Keeps dust out under the rear lid of a rover's electronics box. The lid is opened often.

- Lid: flat aluminium sheet 0.91 mm thick, 455.5 mm long and 440 mm wide.
- It rests on 19 mm flanges along both sides, a 6.35 mm thick wall at the rear, and an 11.5 mm ledge at the front.
- At one front corner a fixed cover, 94.5 mm long and 72 mm wide, takes the place of the seat; the lid laps over it.
- Ten M3 screws, each in a spacer 5 mm across that holds the lid 1 mm up. Six are 11 mm in from the sides, at 102.5, 265.5 and 430.5 mm from the front edge. Four are 76 mm either side of the middle, 5.5 mm from the front edge and 3.2 mm from the rear.
- Air to 45 °C. One a year.

The spacers set a 1 mm gap, so I take foam 1.5 mm thick: at the screws it is squeezed by a third. Between them it lifts the thin lid. Each side has only three of the brief's ten screws, so the longest span, 165 mm, is held level at the middle screw but can tilt at the outer one. Taken as such a beam, 40 mm wide, the lid's edge rises 0.5 mm under 0.022 N/mm, which is 1.2 kPa on 19 mm of foam. Common sponge rubber presses 15 kPa or more, and would keep less than 0.05 mm of squeeze midway. So the foam must be a soft open-cell polyurethane that presses 2 kPa at most when squeezed by a third. Even that can take most of the squeeze out under this lid, so I ask the lid's designer for 1.5 mm sheet, which is 4.5 times as stiff. 2 kPa then lifts it 0.2 mm at most, and the foam keeps 0.3 mm.

The front corner opposite the fixed cover has none of the ten screws near it. With them alone it would stand 89 mm outside the line between its nearest two, and be about twice as limp as the longest span, so even soft foam would lose most of its squeeze there. The gasket therefore has a hole for an eleventh screw with its spacer, 11 mm in from the side and 20 mm from the front edge, which leaves the corner only 21 mm outside the line. I ask the lid's designer for a 3.4 mm hole there, and the side wall's designer for an M3 thread in the flange.

A single piece is laser-cut from sheet, and glued to the lid so that it comes away with it.

The strip is 19 mm wide along the sides, the full width of the flanges. At front and rear it is 11 mm, which suits the ledge and overhangs the thinner rear wall inward.

Nine 5 mm holes and two slots let the spacers pass, so the screws clamp metal and the foam's squeeze doesn't depend on how hard they are tightened. The slots are at the rear, where round holes would leave only 0.7 mm of foam to the outer edge, too little to cut and handle. They are 5 mm wide and open to that edge, and the spacers fill them.

At the fixed cover the outline is notched, and the strip ends on both sides of it. The lid's lap alone closes that stretch, which makes it the weakest part of the seal against fine dust.

The part in CadQuery (millimetres):

```python
"""Rear gasket.

It lies on its seat at z = 0, with the middle of the lid at the origin, the rear toward +X and the fixed cover's corner at -X, -Y.
The constants' x places count from the rover's middle, not from the lid's front edge.
"""

import cadquery as cq

T6 = 6.35
SIDES = (-1, 1)
box_l = 830
box_w = 440
wall_flange = 19.05
wall_y = box_w / 2
flange_screw_y = wall_y - 11
gasket_t = 1.5
gasket_w = 11
lid_spacer_d = 5
mast_cover_corner = (54, -148)
deck_x1 = -41
beam_ledge = 12
rear_lid_screw_x = (62, 225, 390)
end_screw_y = (-76, 76)
rear_lid_x0 = deck_x1 + 0.5
rear_lid_x1 = box_l / 2
rear_lid_ends = (deck_x1 + beam_ledge / 2, box_l / 2 - T6 / 2)
corner_screw = (rear_lid_x0 + 20, flange_screw_y)  # holds down the front corner opposite the fixed cover
lid_l = rear_lid_x1 - rear_lid_x0
lid_middle = (rear_lid_x0 + rear_lid_x1) / 2

places = [(x, side * flange_screw_y) for x in rear_lid_screw_x for side in SIDES] + [(x, y) for x in rear_lid_ends for y in end_screw_y] + [corner_screw]
lid_screw_places = [(x - lid_middle, y) for x, y in places]

# The lid's outline, notched at the fixed cover
outline = cq.Workplane("XY").box(lid_l, box_w, gasket_t, centered=(True, True, False)).edges("|Z").fillet(1)
notch = (
    cq.Workplane("XY")
    .center(mast_cover_corner[0] - lid_middle - box_w / 2, mast_cover_corner[1] - box_w / 2)
    .rect(box_w, box_w)
    .extrude(gasket_t)
)

opening = (
    cq.Workplane("XY")
    .box(lid_l - 2 * gasket_w, box_w - 2 * wall_flange, gasket_t, centered=(True, True, False))
    .edges("|Z")
    .fillet(4)
)
screw_holes = cq.Workplane("XY").pushPoints(lid_screw_places).circle(lid_spacer_d / 2).extrude(gasket_t)
# the rear two are slots, open to the edge
slots = (
    cq.Workplane("XY")
    .pushPoints([(rear_lid_ends[1] - lid_middle + gasket_w / 2, y) for y in end_screw_y])
    .rect(gasket_w, lid_spacer_d)
    .extrude(gasket_t)
)

result = outline.cut(notch).cut(opening).cut(screw_holes).cut(slots)
```
